- Carries the lever of a toggle latch on the outside of a 10 mm wooden wall. Distances are from the lever's pin, "behind" meaning away from the drawer front.
- Pin: a 2 mm rivet, its axis 5.5 mm off the wall.
- Load: the latch pulls the pin forwards, along the wall, with about 100 N.
- Lever: its two cheeks are 11.5 mm apart inside, and it swings through 190°. Its web starts 4 mm from the pin, and its inner face passes 3.8 mm from the pin's axis.
- Shut, the lever lies over the base. Wire ends inside it cross 8.4 mm behind the pin, and come down to 3.5 mm off the wall.
- The base must go on with the lever already riveted to it.
- Two per box, 40,000 a year; dry outdoor use.

With 100 N acting 5.5 mm off the wall, the base wants to tip forwards as well as slide. I put both screws behind the pin, at 6.5 and 14.5 mm. The thin tail bends before it can pull much on the rear screw, so tipping about the front edge falls almost wholly on the front one, with about 100 x 5.5 / (6.5 + 3.3) = 56 N. That is still a modest pull for a 2.5 mm wood screw. Each also takes some 50 N sideways.

The base is a small U of 0.76 mm mild steel, pierced, blanked, bent and brass-plated. Its ears are 11 mm apart outside, which leaves 0.24 mm to each lever cheek. They take the rivet in 2.2 mm holes, at 50 N / (2 x 0.76) = 33 MPa.

The ears' tops are rounded to stay within 3.3 mm of the pin, so the lever's web clears them all the way round.

A flat tail, 8 mm wide, runs back between the cheeks. It is as wide as the floor between the bends. Pan-head 2.5 mm screws stand about 2.5 mm off the wall there, under the wire ends at 3.5 mm. Swinging the lever forward uncovers both of them for the driver.

CAD program (OpenSCAD, mm):

```openscad
// Latch base.

$fn = 96;

LATCH_HOLE = 2.7;
LATCH_T = 0.76;
LATCH_PIN = 2.2;
LATCH_PIN_H = 5.5;
LATCH_BASE_W = 11;
LATCH_NOSE = 3.3;
EAR_H = 8.5;
LATCH_TAIL = 18;
LATCH_SCREWS = [6.5, 14.5];

BASE_FLOOR_W = LATCH_BASE_W - 4 * LATCH_T;

eps = 0.01;

// A rectangle that stands on y = 0, with its two lower corners rounded.
module round_foot(width, height, r) {
    step = 360 / $fn;
    polygon([
        for (a = [180:step:270])
            [-width / 2 + r + r * cos(a), r + r * sin(a)],
        for (a = [270:step:360])
            [width / 2 - r + r * cos(a), r + r * sin(a)],
        [width / 2, height],
        [-width / 2, height]
    ]);
}

// A U channel along x that stands on z = 0.
module channel(t, r, width, height, length) {
    rotate([90, 0, 90])
        linear_extrude(height = length, center = true)
            difference() {
                round_foot(width, height, r + t);
                translate([0, t])
                    round_foot(width - 2 * t, height, r);
            }
}

module pin_hole() {
    translate([0, 0, LATCH_PIN_H])
        rotate([90, 0, 0])
            cylinder(d = LATCH_PIN, h = 2 * LATCH_BASE_W, center = true);
}

module ears() {
    difference() {
        intersection() {
            channel(LATCH_T, LATCH_T, LATCH_BASE_W, EAR_H + eps, 2 * LATCH_NOSE + 2 * eps);
            // side view, with round upper corners
            rotate([90, 0, 0])
                linear_extrude(height = LATCH_BASE_W + 2, center = true)
                    translate([0, EAR_H])
                        mirror([0, 1, 0])
                            round_foot(2 * LATCH_NOSE, EAR_H + eps, 3);
        }
        pin_hole();
    }
}

module tail() {
    linear_extrude(height = LATCH_T)
        difference() {
            translate([LATCH_TAIL, 0])
                rotate(90)
                    round_foot(BASE_FLOOR_W, LATCH_TAIL, 2);
            for (x = LATCH_SCREWS)
                translate([x, 0])
                    circle(d = LATCH_HOLE);
        }
}

union() {
    ears();
    tail();
}
```
